- This wheel turns a rubber track round at the front of a dredging robot, and keeps it in line.
- Datum: the wheel's axis and middle plane.
- Track: its inner face runs at radius 112. Two rows of guide horns reach in to radius 99; their facing sides lie 13 mm either side of the middle plane.
- Hub: spigot 63.8 mm across; a flange 110 across, whose face lies 10 mm to one side of the middle plane, with four M10 threads on an 88 mm circle.
- Load from the track: 3.3 kN, and 6.1 kN when a stone is caught.
- Speed: about 22 r/min.
- It works in mud and sharp grit, under water.
- Needed: 120 a year.

A flat disc does the job, so it is laser-cut from plate; the bolt holes are drilled in a jig and the 64 mm bore is milled to fit the hub. C45 resists rubbing grit better than mild steel, without hardening.

The disc is 224 mm across. At 20 mm thick it sits centred on the hub's flange, and leaves 3 mm to the guide horns on each side.

Eight 46 mm windows on a 76 mm radius let mud out and save about 2 kg. They end at radius 99, exactly where the horns do, so the horns run beside an unbroken rim 13 mm deep. Over one window that rim carries 6,100 × 46 / 224 = 1.25 kN, which stresses it with less than 15 MPa. About 12 mm of steel stays between windows, and more than 10 mm between them and the bolt holes.

The part in CadQuery (millimetres):

```python
"""Idler wheel. z = 0 is the face that sits on the hub's flange; the middle plane lies at z = 10."""

import cadquery as cq

CLEAR = {3: 3.2, 5: 5.5, 6: 6.6, 8: 9, 10: 11, 12: 13.5}
WHEEL_R = 112
WHEEL_T, WHEEL_BORE, WHEEL_BOLT_R, WHEEL_BOLTS = 20, 64, 44, 4
WHEEL_WINDOW_R, WHEEL_WINDOW_D = 76, 46

wheel = (
    cq.Workplane("XY")
    .circle(WHEEL_R)
    .circle(WHEEL_BORE / 2)
    .extrude(WHEEL_T)
)

wheel_bolt_holes = (
    cq.Workplane("XY")
    .polarArray(WHEEL_BOLT_R, 45, 360, WHEEL_BOLTS)
    .circle(CLEAR[10] / 2)
    .extrude(WHEEL_T)
)

wheel_windows = (
    cq.Workplane("XY")
    .polarArray(WHEEL_WINDOW_R, 22.5, 360, 2 * WHEEL_BOLTS)
    .circle(WHEEL_WINDOW_D / 2)
    .extrude(WHEEL_T)
)

result = wheel.cut(wheel_bolt_holes).cut(wheel_windows)
```
